A servo motor turns a robot's swivel through one pair of spur gears. Please design the small gear on the motor's shaft; 300 a year.

Measure from the motor's flange face, along the shaft. The shaft is Ø24, from a shoulder at 8 mm to its end at 53 mm. It has an 8 × 7 × 32 key and an M10 thread in its end; a washer of Ø28 goes under that screw. The large gear has 100 teeth, module 2, 20° pressure angle, and lies between 34 and 54 mm. The shafts are 126 mm apart.

Motor and pinion go in together through a Ø64 hole. Torque peaks at 35 N m in either direction, when the motor's brake falls in, and speed at 3,000 rpm. The gears run in grease, and play shows up at the arm's tip.

Module 2 on 126 mm centres makes 126 teeth in all, so this gear has 26. Its tip diameter of 56 mm passes the Ø64 hole with 4 mm all round.

The teeth run from 33 to 55 mm, 1 mm past the large gear at either side, so small errors in height cost no contact. At 35 N m the tooth force is 35 / 0.026 = 1,346 N. Over 20 mm of width that bends the teeth with 1,346 / (20 × 2 × 0.35), about 96 MPa. Wear matters more than strength, so the steel is 16MnCr5, hobbed, case-hardened and ground. The teeth are thinned by only 0.05 mm for backlash.

A Ø40 hub reaches back to the motor's shoulder. The bore ends 2 mm past the shaft, so the end screw clamps the pinion against that shoulder and not against the shaft's end. The keyway is broached right through.

The part in FreeCAD (millimetres):

```python
"""Swivel pinion."""

import math
import FreeCAD as App
import Part
from FreeCAD import Vector

LEAD = 0.5  # lead-in chamfer
UP = Vector(0, 0, 1)


def polar(r, angle):
    return r * math.cos(math.radians(angle)), r * math.sin(math.radians(angle))


def lathe_solid(points):
    return Part.Face(Part.makePolygon(points + points[:1])).revolve(Vector(0, 0, 0), UP, 360)


PRESSURE = math.radians(20)
BACKLASH = 0.05


def half_tooth(module, teeth, r, backlash):
    """Half the angle that an involute tooth fills at radius r."""
    flank = math.acos(min(1, module * teeth / 2 * math.cos(PRESSURE) / r))
    return (math.pi * module / 2 - backlash) / (module * teeth) + math.tan(PRESSURE) - PRESSURE - math.tan(flank) + flank


SHAFT = 24
SHOULDER = 8
HUB = 40
KEY_W, KEY_HUB = 8, 3.3  # DIN 6885: width, depth in hub
SWIVEL_GEAR_Z = 186
SWIVEL_GEAR_TOP = 206
SWIVEL_MOTOR_Z = 240
module = 2
teeth = 26
z0 = SWIVEL_MOTOR_Z - SWIVEL_GEAR_TOP - 1
z1 = SWIVEL_MOTOR_Z - SWIVEL_GEAR_Z + 1

pitch_r = module * teeth / 2
tip_r = pitch_r + module
root, form = pitch_r - 1.25 * module, pitch_r - 0.85 * module
flank = [(r, half_tooth(module, teeth, r, BACKLASH)) for r in (form, pitch_r, tip_r)]
foot = (root, min(flank[0][1] + 0.22 * module / root, 0.9 * math.pi / teeth))

# The blank stands 1 mm proud of the tooth tips, with its chamfers carried on outwards.
# Its profile lies on +y, where there is a gap between two teeth.
outline = [
    (0, SHOULDER),
    (HUB / 2 - LEAD, SHOULDER),
    (HUB / 2, SHOULDER + LEAD),
    (HUB / 2, z0),
    (tip_r - LEAD, z0),
    (tip_r + 1, z0 + LEAD + 1),
    (tip_r + 1, z1 - LEAD - 1),
    (tip_r - LEAD, z1),
    (0, z1),
]
blank = lathe_solid([Vector(0, r, z) for r, z in outline])


def at(k, side, r, angle):
    return Vector(*polar(r, 360 * k / teeth + side * math.degrees(angle)), z0 - 1)


edges = []
for k in range(teeth):
    left, right = ([at(k, side, *p) for p in flank] for side in (-1, 1))
    edges += [
        Part.LineSegment(at(k, -1, *foot), left[0]).toShape(),
        Part.Arc(*left).toShape(),
        Part.LineSegment(left[-1], right[-1]).toShape(),
        Part.Arc(*right[::-1]).toShape(),
        Part.LineSegment(right[0], at(k, 1, *foot)).toShape(),
        Part.LineSegment(at(k, 1, *foot), at(k + 1, -1, *foot)).toShape(),
    ]
height = z1 - z0 + 2
toothed = Part.Face(Part.Wire(edges)).extrude(UP * height)
gaps = Part.makeCylinder(pitch_r + 2 * module, height, Vector(0, 0, z0 - 1)).cut(toothed)

# Bore, chamfered at both ends
bore_r = SHAFT / 2
bore = lathe_solid([Vector(r, 0, z) for r, z in [
    (0, SHOULDER - 1),
    (bore_r + LEAD + 1, SHOULDER - 1),
    (bore_r, SHOULDER + LEAD),
    (bore_r, z1 - LEAD),
    (bore_r + LEAD + 1, z1 + 1),
    (0, z1 + 1),
]])
keyway = Part.makeBox(bore_r + KEY_HUB, KEY_W, z1 - SHOULDER + 2, Vector(0, -KEY_W / 2, SHOULDER - 1))

result = blank.cut(gaps).cut(bore).cut(keyway)
Part.show(result)
```
